The breaker's main shaft, 30 mm in diameter and of weldable steel, lifts one insulating drive rod per pole. Each rod hangs between a pair of arms on the shaft; we need that arm.

The rod's end is 12 mm thick and 28 mm wide, and turns on a 10 mm pin through both arms. The shaft turns 30°. In that turn it must lift the pin by 24 mm, while the rod, 159 mm between its pins, stays close to upright.

With the breaker closed, each rod pulls down with 760 N, shared by its two arms. A bushing stands 100 mm from the shaft's axis on the side to which the arms point. The arms live inside a vented tank, where dew can form.

Two arms for each of three poles, in 1,500 breakers, make 9,000 a year.

Lift and angle give the length: 24 / (2 × sin 15°) = 46 mm between shaft and pin. The arm swings 15° above and below level, so the pin wanders sideways by only 1.6 mm and the rod stays upright.

Loads are small for steel. Half of 760 N on a 10 mm pin in 5 mm plate is 7.6 MPa. So the arm is a flat laser-cut piece of S355, with round ends of 22 and 11 mm radius. These leave about 7 mm of metal round the shaft and 6 mm round the pin. Its tip reaches 57 mm from the shaft's axis, well short of the bushing.

The 30.2 mm bore slides along the shaft to its place and is welded there. Welding pulls the arms a little, so the laser cuts the pin holes to only 9.5 mm, and each pair is reamed in line afterwards to the 10 mm that the model shows; otherwise the pin would bind. The arms are zinc-plated with the shaft.

The model, in CadQuery:

```python
"""Main crank."""

import math
import cadquery as cq


def polar(radius, angle, centre=(0, 0)):
    return (centre[0] + radius * math.cos(math.radians(angle)), centre[1] + radius * math.sin(math.radians(angle)))


MAIN_CRANK = 46
MAIN_D = 30
MAIN_CRANK_T = 5
WELD_PLAY = 0.2  # of a cut hole on the shaft that it is welded to


def flat_link(length, radii, bores, t):
    """Two round ends and their tangents, with a bore in each end."""
    flare = math.degrees(math.acos((radii[0] - radii[1]) / length))
    far = (length, 0)
    return (
        cq.Workplane("XY")
        .moveTo(*polar(radii[0], flare))
        .threePointArc(polar(radii[0], 180), polar(radii[0], -flare))
        .lineTo(*polar(radii[1], -flare, far))
        .threePointArc(polar(radii[1], 0, far), polar(radii[1], flare, far))
        .close()
        .moveTo(0, 0)
        .circle(bores[0] / 2)
        .moveTo(length, 0)
        .circle(bores[1] / 2)
        .extrude(t)
    )


def make_main_crank():
    return flat_link(MAIN_CRANK, (22, 11), (MAIN_D + WELD_PLAY, 10), MAIN_CRANK_T)


result = make_main_crank()
```
